Two of these stub shafts carry the tilting head of a precision table, one at each side: 60 a year. Zero is the bearing shoulder, plus is outward.

- Head: face at −70, 60 mm fine-bored register, eight M6 threads and a 6 mm dowel at radius 45.5.
- Fixed retainer: 79 mm bore, from −9 to −3.
- Two 70 × 110 × 20 bearings at 0 to 20 and 30 to 50; abutment 78 mm.
- Lock nut M70 × 2, 12 mm thick, next to them.
- A hub with a 64 mm socket seats at +70, with eight M5 screws and a 4 mm dowel at radius 27.
- A 42 mm slip ring lies inside the shaft.

Each side carries 600 N of weight and up to 125 N m. Runout shows directly in arc seconds.

Runout rules this part, not strength. It is turned from hollow 42CrMo4 bar, bought quenched and tempered, and its journal, shoulder, spigot and flange are ground in one holding, so they share one axis.

A 44 mm bore passes the slip ring. At the flange's root the shaft is 78 mm, and 600 N at 81 mm from the bearings' middle bends it with 49 N m / 41,900 mm³ = 1.2 MPa. At the 64 mm tail, weakened by the hub's screw holes, 125 N m makes about 3.5 MPa of shear.

The flange is 104 mm across and 14 thick. Its 11 mm counterbores just fit between the shaft and the rim, with 1 mm on each side. The spigot is 59.98 mm, 0.02 under its register, so it centres the head closely and still comes apart. The 78 mm shaft leaves a 0.5 mm labyrinth in the retainer.

CAD program (FreeCAD, mm):

```python
"""Trunnion."""

import math
import FreeCAD as App
import Part
from FreeCAD import Vector

PITCH = {3: 0.5, 4: 0.7, 5: 0.8, 6: 1.0, 8: 1.25, 10: 1.5, 16: 2.0}
CORE = {3: 2.5, 4: 3.3, 5: 4.2, 6: 5.0, 8: 6.8, 10: 8.5, 16: 14.0}
CLEARANCE = {3: 3.4, 4: 4.5, 5: 5.5, 6: 6.6, 8: 9.0, 10: 11.0}
COUNTERBORE = {3: 6.5, 4: 8.0, 5: 9.5, 6: 11.0, 8: 14.5, 10: 18.0}
FLIP = App.Rotation(Vector(1, 0, 0), 180)


def polar(radius, angle):
    return radius * math.cos(math.radians(angle)), radius * math.sin(math.radians(angle))


def circle(radius, count, start=0):
    return [polar(radius, start + k * 360 / count) for k in range(count)]


LEAD_IN = 0.5
FIT_PLAY = 0.02  # comes off a ground spigot in a fine-bored register
PILOT_PLAY = 0.05  # comes off a spigot in a turned bore, or a ground one in a milled bore
ARM_IN = 220
THREAD_PITCH = 2
RELIEF_W = 4
RELIEF_DEEP = 1.5
TAIL_LONG = 6
HUB_WEB = 8

# The tilt drive
BORE = 70  # the pair of angular contact bearings, back to back
WIDTH = 20
SPACER = 10
SHOULDER = 78  # abutment diameter on the shaft
NUT = 12  # height
TAIL = 64  # the shaft's spigot for the hub
PASSAGE = 44  # the shaft's bore
PAIR = 2 * WIDTH + SPACER
THREAD_START = PAIR + 1
RELIEF = THREAD_START - RELIEF_W
THREAD_END = PAIR + NUT + THREAD_PITCH
END = THREAD_END + TAIL_LONG

HUB_SCREWS = circle((TAIL + PASSAGE) / 4, 8)
HUB_DOWEL = [polar((TAIL + PASSAGE) / 4, 180 / len(HUB_SCREWS))]
TILT_CATCH_M, TILT_CATCH_LENGTH, TILT_CATCH_GRIP = 5, 25, 2 * HUB_WEB
FRAME_X = 150
TRUNNION_FLANGE_D, TRUNNION_FLANGE_T, TRUNNION_SPIGOT_D, TRUNNION_SPIGOT = 104, 14, 60, 6
TRUNNION_SEAT = FRAME_X - ARM_IN
TRUNNION_SCREWS = circle(45.5, 8, 22.5)
TRUNNION_M = 6
TRUNNION_GRIP = 7.5  # from the joint face up to the head's seat
TRUNNION_SUNK = 6.5  # depth of the counterbore
TRUNNION_DOWEL = [(45.5, 0)]


def turned(points):
    """The round solid about Z from the points of its half section."""
    return Part.Face(Part.makePolygon(points + points[:1])).revolve(Vector(0, 0, 0), Vector(0, 0, 1), 360)


def outline(*points):
    """The half section of a round piece from its corners (diameter, z[, chamfer]), anticlockwise. Outside corners get a lead-in."""
    spots = [Vector(p[0] / 2, 0, p[1]) for p in points]
    broken = []
    for k, (spot, point) in enumerate(zip(spots, points)):
        back = (spots[k - 1] - spot).normalize()
        on = (spots[(k + 1) % len(spots)] - spot).normalize()
        outside = back.cross(on).y > 0
        size = point[2] if len(point) > 2 else LEAD_IN * outside
        broken += [spot + back * size, spot + on * size] if size else [spot]
    return broken


def bore(shape, places, z, *steps, point=False, turn=App.Rotation()):
    """Cuts a stepped hole at each place. steps: (diameter, from, to), from the top down; point: it ends in the drill's cone."""
    wall = [p for d, top, bottom in steps for p in ((d, top), (d, bottom))]
    tip = wall[-1][1] - (0.18 * wall[-1][0] if point else 0)
    tool = turned([Vector(d / 2, 0, h) for d, h in [(0, wall[0][1]), *wall, (0, tip)]])
    return shape.cut([tool.transformed(App.Placement(Vector(x, y, z), turn).toMatrix()) for x, y in places])


def ream(shape, places, z, d, length, turn=App.Rotation()):
    """The holes of dowel pins that stand half in each piece at a joint face."""
    reamed = length / 2 + 0.5
    return bore(shape, places, z, (d, 0, -reamed), (d - 0.2, -reamed, -reamed - 0.6), point=True, turn=turn)


def journal():
    """From the shoulder on: bearing seat, relief, the nut's thread, the hub's spigot and the bore's mouth."""
    root, tail = BORE - 2 * RELIEF_DEEP, TAIL - PILOT_PLAY
    return ((SHOULDER, 0), (BORE, 0), (BORE, RELIEF), (root, RELIEF), (root, THREAD_START), (BORE, THREAD_START, 0), (BORE, THREAD_END, RELIEF_DEEP),
            (tail, THREAD_END), (tail, END), (PASSAGE, END))


def make_trunnion():
    spigot, back = TRUNNION_SPIGOT_D - FIT_PLAY, TRUNNION_SEAT + TRUNNION_FLANGE_T
    trunnion = turned(outline((PASSAGE, TRUNNION_SEAT - TRUNNION_SPIGOT), (spigot, TRUNNION_SEAT - TRUNNION_SPIGOT), (spigot, TRUNNION_SEAT),
                              (TRUNNION_FLANGE_D, TRUNNION_SEAT), (TRUNNION_FLANGE_D, back), (SHOULDER, back), *journal()))
    trunnion = bore(trunnion, TRUNNION_SCREWS, TRUNNION_SEAT,
                    (COUNTERBORE[TRUNNION_M], TRUNNION_GRIP + TRUNNION_SUNK, TRUNNION_GRIP), (CLEARANCE[TRUNNION_M], TRUNNION_GRIP, 0))
    trunnion = ream(trunnion, TRUNNION_DOWEL, TRUNNION_SEAT, 6, 16, turn=FLIP)
    tapped = TILT_CATCH_LENGTH - TILT_CATCH_GRIP + 2 * PITCH[TILT_CATCH_M]
    drilled = tapped + 2 * PITCH[TILT_CATCH_M]
    trunnion = bore(trunnion, HUB_SCREWS, END, (TILT_CATCH_M, 0, -tapped), (CORE[TILT_CATCH_M], -tapped, -drilled), point=True)
    trunnion = ream(trunnion, HUB_DOWEL, END, 4, 10)
    return trunnion.removeSplitter()


result = make_trunnion()
Part.show(result)
```
